Design the finger that pushes an empty plywood board off the end of a conveyor. Two of them stand on the head plate of an air ram, so we need 40 a year.

Take the plate's front face and the ram's axis as datum. The plate is 20 mm thick and reaches 45 mm above the axis. With the ram back, a 40 mm shaft crosses 169 mm ahead and 85 mm up. It is the tail shaft of the conveyor's chains, drawn 1070 mm from their head shaft, and its bearings slide 15 mm either way to tension them. The ram then moves 125 mm forward, and the finger must still miss the shaft.

The board is 20 mm thick. It first passes overhead on chains whose top is 153 mm up, then settles on ledges 133 mm up, where the finger meets its rear edge. That edge starts at least 200 mm ahead, and must be pushed past the ledges' end, 284 mm ahead. If the board jams, the ram stalls at 2.7 kN, shared by both fingers.

The finger has to rise behind the shaft, reach over it and stay under the passing boards. An L cut from 20 mm S235 plate does this in one piece, welded to the head plate.

The arm lies from 115 to 149 mm above the axis. That is 10 mm over the shaft and 4 mm under the chains' top, and it meets 16 mm of the board's edge. It reaches 189 mm forward, 11 mm short of the board's edge, and at full stroke 314 mm, which is 30 mm past the ledges' end. The upright is only 20 mm deep, because at full stroke the shaft comes to 4 mm from it.

That gap holds only while the shaft is set no nearer than 169 mm. Slid 15 mm back toward the ram, it would overlap the upright by 11 mm at full stroke. As drawn, then, the finger can strike the shaft, and the ram's stroke must be cut from 125 to 110 mm. The upright then stops at 130 mm, 4 mm short of the shaft at its nearest, and the finger still reaches 299 mm, 15 mm past the ledges' end.

The chains' length can't be relied on instead. With 100 links, round two 15-tooth sprockets of 25.4 mm pitch, they need centres of 85 x 12.7 = 1079.5 mm, which holds the shaft 9.5 mm further out. But that leaves 5.5 mm of slide, which is used up once a chain of 2540 mm has stretched by 11 mm, or 0.4%. Taking out two links then brings the shaft 10 mm nearer than drawn.

The upright is weakest at the head plate's top edge. There 1.35 kN at a lever of 96 mm gives 130 Nm on a 20 x 20 mm section, or 97 MPa. If one finger takes the whole stall force the stress is 194 MPa, still under the 225 MPa yield of S235 plate over 16 mm thick.

The part in CadQuery (millimetres):

```python
"""Ram finger."""

import cadquery as cq

THICK = 20
HEAD_PLATE = (500, 90)
RETURN_TOP = 1630
RAM_Z = 1477
RAM_REACH = 189


def make_ram_finger():
    """It reaches over the shaft, just under the chains' top."""
    low, top = -HEAD_PLATE[1] / 2, RETURN_TOP - 4 - RAM_Z
    return (
        cq.Workplane("XY")
        .polyline([(0, low), (THICK, low), (THICK, top - 34), (RAM_REACH, top - 34), (RAM_REACH, top), (10, top), (0, top - 10)])
        .close()
        .extrude(THICK)
    )


result = make_ram_finger()
```
